- Lines the hollow centre of a robot joint, so that the wiring never touches the spinning gears and the gear grease stays in. 1,200 a year.
- Datum: the reducer's output face; depths run into the reducer.
- 0 to 22 mm: the output's bore, 40.1 mm. The tube turns with this side, and grease must not creep out here.
- 23 to 83 mm: input shaft and gear wheel, bore 44 mm, at up to 1,200 rpm.
- 90 to 97 mm: a lip seal for a 40 mm shaft, fixed in the housing. The joint turns at up to 120°/s.
- 97 to 107 mm: a 43 mm hole through the housing's wall.
- Outside the face, the next link has a recess 49 mm across and 3 mm deep, then a 40 mm hole.
- A 15 mm wire bundle passes through, drawn in with plugs of 14 by 10 mm.

The lip seal wants a smooth, round 40 mm surface, so I turn the piece from thick-walled C45 tube. A 3 mm wall leaves a 34 mm bore, which passes the plugs easily, and 2 mm of air to the spinning shaft.

The body runs 104 mm deep, 7 mm past the seal. The tube enters from the grease side, against the lip, which a steep end can cut or fold back. A 40 mm shaft needs a taper of 15 to 30° down to 37 mm; a 1 mm chamfer would be too little, as it leaves the end 38 mm across at a steep 45°. So the end has a 20° taper down to 37 mm, 4.1 mm long, with its edges rounded to 0.5 mm; it starts 2.9 mm past the seal.

No screws are needed. A lip 48 mm across and 2.9 mm thick lies in the 3 mm recess and is trapped when the next link is bolted on.

Grease could still creep along the output's bore. A groove 10 mm below the lip, 2 mm wide and 1.15 mm deep, takes a 1.5 mm O-ring cord. With the 0.05 mm gap the cord has 1.2 mm of room, so it is squeezed by a fifth. The bore's mouth at the lip has a 2 mm chamfer, because the wires bend there.

The model, in FreeCAD:

```python
"""Large cable tube. z = 0 is the reducer's output face, and z points out of the reducer, so depths are negative."""

import math
import FreeCAD as App
import Part
from FreeCAD import Vector

TUBE = 40
MOTOR = 58
OUTPUT_RISE = 46
TUBE_LIP = 3
CORD_GROOVE = (2, 1.15)
CORD_AT = -10
SEAL_TAPER, TAPER_EDGE = (1.5, 20), 0.5  # the end's way through the lip seal: how far its radius narrows, and at what angle; the rounding of its edges

r, end, lip = TUBE / 2, -OUTPUT_RISE - MOTOR, TUBE_LIP - 0.1
narrowing, angle = SEAL_TAPER
taper_start = end + narrowing / math.tan(math.radians(angle))
wide, deep = CORD_GROOVE

# Half section as corners (radius, z), with the bore's chamfers and the cord groove
tube_profile = [
    (r - 3, end + 1),
    (r - 2, end),
    (r - narrowing, end),
    (r, taper_start),
    (r, CORD_AT - wide / 2),
    (r - deep, CORD_AT - wide / 2),
    (r - deep, CORD_AT + wide / 2),
    (r, CORD_AT + wide / 2),
    (r, 0),
    (r + 4, 0),
    (r + 4, lip),
    (r - 1, lip),
    (r - 3, lip - 2),
]
points = [Vector(x, 0, z) for x, z in tube_profile]
section = Part.Face(Part.makePolygon(points + points[:1]))
tube = section.revolve(Vector(0, 0, 0), Vector(0, 0, 1), 360)

# Both circular edges of the seal taper
taper = [(r - narrowing, end), (r, taper_start)]
taper_edges = [
    e for e in tube.Edges
    if isinstance(e.Curve, Part.Circle)
    and any(math.dist((e.Curve.Radius, e.Curve.Center.z), corner) < 1e-3 for corner in taper)
]

result = tube.makeFillet(TAPER_EDGE, taper_edges)
Part.show(result)
```
